- Holds a small sensor magnet in line with the end of a servo's output shaft, above an angle chip.
- Shaft end: a spigot of 1.98 mm diameter and 2.5 mm length, under a 2.4 mm stem.
- Magnet: a neodymium rod, 1.98 mm in diameter and 3 mm long, magnetised across its diameter. It butts on the spigot.
- Nothing may work loose in the vibration of a wing.
- For gear changes the shaft is drawn out through a ball bearing of 2.5 mm bore with the magnet still on it.
- The field at the chip must not be bent or shorted.
- Load: only the magnet's own weight, at under 100 rpm.
- 3,000 pieces a year.

Steel round the magnet would short its field, so the holder is brass. It is a plain sleeve, sawn from drawn tube of 2.4 x 0.2 mm and tumbled. Nothing has to be machined on it.

The 2.0 mm bore leaves 0.01 mm all round for adhesive on both spigot and magnet, and keeps the two in line. The outside matches the stem and passes the 2.5 mm bearing with 0.05 mm a side.

The length is 5.5 mm, which covers the 2.5 mm spigot and the 3 mm magnet. It needs no close tolerance, because the magnet butts on the spigot and not on the sleeve.

The model, in FreeCAD:

```python
"""Magnet holder. A brass sleeve that holds the magnet in line with the shaft's spigot"""

import FreeCAD as App
import Part
from FreeCAD import Vector

SPIGOT_L = 2.5
MAGNET_D, MAGNET_H = 2, 3
HOLDER_D = 2.4
HOLDER_L = MAGNET_H + SPIGOT_L

holder = Part.makeCylinder(HOLDER_D / 2, HOLDER_L)
holder = holder.cut(Part.makeCylinder(MAGNET_D / 2, HOLDER_L + 2, Vector(0, 0, -1)))

result = holder
Part.show(result)
```
